- Soft lining for one of two facing sheet-metal jaws that grip tubes and flask necks of 10 to 50 mm. Glass may touch nothing hard.
- Datum: the plane where the shut jaws meet, and the crease of the jaw's pad, 60.5 mm from the hinge.
- The pad is a V whose two flanks slope 40 degrees to the datum plane. Its crease lies 11.0 mm below the plane before rounding; the inside radius is 2.8 mm.
- Usable flank: 7.4 mm behind the crease and 12.5 mm in front, measured along the plane. Pad height is 24.5 mm. The metal lip stops 0.5 mm short of the plane.
- On a 50 mm neck the jaws stand about 40 degrees apart.
- Each pad presses with about 100 N; the ware weighs 0.5 kg.
- Ware up to 80 °C; detergent and 70% ethanol.
- 120,000 a year.

The same lining must close on a 10 mm tube and still hold a 50 mm neck in jaws that have swung wide open. The metal V alone is too deep for the tube, so the liner fills it and has a shallower V of its own.

That V is 4.5 mm deep before its crease is rounded. With the jaws shut, the two creases leave about 8.9 mm, and a 10 mm tube is gripped.

The rear flank slopes only 5 degrees, the front one 32. On a 50 mm neck each jaw leans 20 degrees, so the front flank still closes in by 12 degrees and keeps the glass from slipping out forward. The noses reach the meeting plane and touch before the metal lips can.

The back follows the pad, for gluing, and each end stops 0.25 mm short of it. It is moulded in NBR, standing on end, so that flash lies at an end face, off the grip.

The model, in build123d:

```python
"""Liner. Fills the pad, and has a shallow V of its own, whose steep front flank reaches round a wide neck.

y = 0 is the plane where the shut jaws meet; x = 0 lies 8 mm behind the hinge and 68.5 mm behind the pad's crease.
"""

from math import cos, radians, tan
from build123d import *

JAW_T = 1.52
PAD_X = 68.5
PAD_H = 24.5
PAD_DEPTH = 13
PAD_SLOPE = 40
PAD_R = 4.3
LINER_BACK, LINER_NOSE, LINER_END, LINER_DEPTH, LINER_SLOPES = -7, 11.2, 12.2, 4.5, (5, 32)


def pad_point(x, under):
    """A place on the pad's V, x from its crease and so far under its outer face."""
    return PAD_X + x, abs(x) * tan(radians(PAD_SLOPE)) + under / cos(radians(PAD_SLOPE)) - PAD_DEPTH


rear, front = (tan(radians(slope)) for slope in LINER_SLOPES)
crease = LINER_NOSE - LINER_DEPTH / front
face = [(LINER_END, 0), (LINER_NOSE, 0), (crease, -LINER_DEPTH), (LINER_BACK, (crease - LINER_BACK) * rear - LINER_DEPTH)]
with BuildPart() as liner:
    with BuildSketch() as profile:
        Polygon(*[pad_point(x, JAW_T) for x in (LINER_BACK, 0, LINER_END)], *[(PAD_X + x, y) for x, y in face], align=None)
        fillet(profile.vertices().filter_by_position(Axis.X, PAD_X, PAD_X + crease + 1), PAD_R - JAW_T)
    extrude(amount=PAD_H / 2 - 0.25, both=True)

result = liner.part
```
